An undersea vehicle needs a small streamlined fairing on its foredeck to carry a potted strobe and transducer, 26 mm in diameter and 50 high. The strobe must be seen from ahead, from the sides and from above.

The fairing stands on a flat aluminium rail 101.6 wide. Take the rail's 20 mm cable hole as the datum, with lengths aft and heights from the rail's top. M6 threads lie on the centreline at 47 and 185. The hull's skin is a cylinder of radius 700 whose top is 12.9 above the rail. It has a slot 20 wide, from -10 to 230. The strobe's plug is 15.5 in diameter and has to pass down to the cable hole. Stay below a height of 100.

At 2 m/s and a large yaw angle, expect 50 N sideways. It lives in seawater and sun. Three a year.

The shape joins a foil, a curved base, deep screw wells and a cable way, and only three are made a year. Printing it in PA12 needs no tooling, and paint shields it from the sun.

The foil is 290 mm long and 44 mm wide. Its top is 88 mm above the rail for the first 105 mm, then slopes down aft. The base follows the skin with a gap of 0.5 mm, so the skin carries no load. A foot 16 mm wide and 170 mm long passes through the slot and stands on the rail.

Two M6 screws sit in wells 11 mm wide, with heads 20 mm above the rail. The side force acts about 51 mm up, and the foot tips over its 8 mm half width: 50 × 51 / 8 = 320 N, shared by two screws.

The strobe's pocket lies so near the nose that it breaks out in front and at the sides, where the strobe itself forms the leading edge. The pocket wraps less than half of the strobe and cannot grip it, so the strobe is glued in. A 17 mm way under it lets the plug drop straight through.

The model, in CadQuery:

```python
"""Blade. Swept fairing on the foredeck, for the strobe and the acoustic modem's transducer.

y runs aft from the hull's nose, and z up from the hull's axis: the rail's cable hole is at y = 1245, and the rail's top at z = 687.1.
"""

import math
import cadquery as cq

HULL_R = 700
FITTING_TOP = 775
BLADE_Y, BLADE_L, BLADE_W = 1230, 290, 44
BLADE_FOOT = (BLADE_Y + 135, 170, 16)
RAIL_R = 649
RAIL_H = 38.1
CLEAR = {3: 3.4, 4: 4.5, 5: 5.5, 6: 6.6, 8: 9, 10: 11, 12: 13.5, 16: 17.5}
HEAD = {3: 5.5, 4: 7, 5: 8.5, 6: 10, 8: 13, 10: 16, 12: 18, 16: 24}
MICRO_D = 15.5


def cos(angle):
    return math.cos(math.radians(angle))


def recess_d(m):
    return math.ceil(HEAD[m] + 1)


def foil(chord, thick):
    """The points of a NACA four-digit section along y, with its nose at the origin and a blunt tail."""
    side = [(5 * thick * (0.2969 * u**0.5 - 0.126 * u - 0.3516 * u**2 + 0.2843 * u**3 - 0.098 * u**4), u * chord) for u in [(1 - cos(a)) / 2 for a in range(15, 181, 15)]]
    return [*side[::-1], (0, 0), *[(-x, y) for x, y in side]]


BLADE_SCREWS = [(0, BLADE_Y + y) for y in (62, 200)]
BLADE_CABLE_Y, STROBE_D, STROBE_H = BLADE_Y + 15, 26, 50
STROBE_Y = BLADE_Y + STROBE_D / 2 - 2

foot = RAIL_R + RAIL_H
slope = (
    cq.Workplane("YZ")
    .polyline([(BLADE_Y + 105, FITTING_TOP), (BLADE_Y + BLADE_L + 1, HULL_R + 24), (BLADE_Y + BLADE_L + 1, FITTING_TOP + 1), (BLADE_Y + 105, FITTING_TOP + 1)])
    .close()
    .extrude(BLADE_W, both=True)
)
hull = cq.Workplane("XZ", origin=(0, BLADE_Y + BLADE_L + 1, 0)).circle(HULL_R + 0.5).extrude(BLADE_L + 2)

# the foot reaches through the skin to the rail
blade_foot = cq.Workplane("XY", origin=(0, BLADE_FOOT[0], foot)).box(BLADE_FOOT[2], BLADE_FOOT[1], 20, centered=(True, True, False))

blade = (
    cq.Workplane("XY", origin=(0, BLADE_Y, foot))
    .spline(foil(BLADE_L, BLADE_W))
    .close()
    .extrude(FITTING_TOP - foot)
    .cut(slope)
    .cut(hull)
    .union(blade_foot)
    .copyWorkplane(cq.Workplane("XY", origin=(0, 0, FITTING_TOP)))
    .pushPoints([(0, STROBE_Y)])
    .hole(STROBE_D + 0.4, STROBE_H)
    .pushPoints([(0, BLADE_CABLE_Y)])  # the strobe's plug drops straight through
    .hole(MICRO_D + 1.5)
    .pushPoints(BLADE_SCREWS)
    .cboreHole(CLEAR[6], recess_d(6), FITTING_TOP - foot - 20)
)

result = blade
```
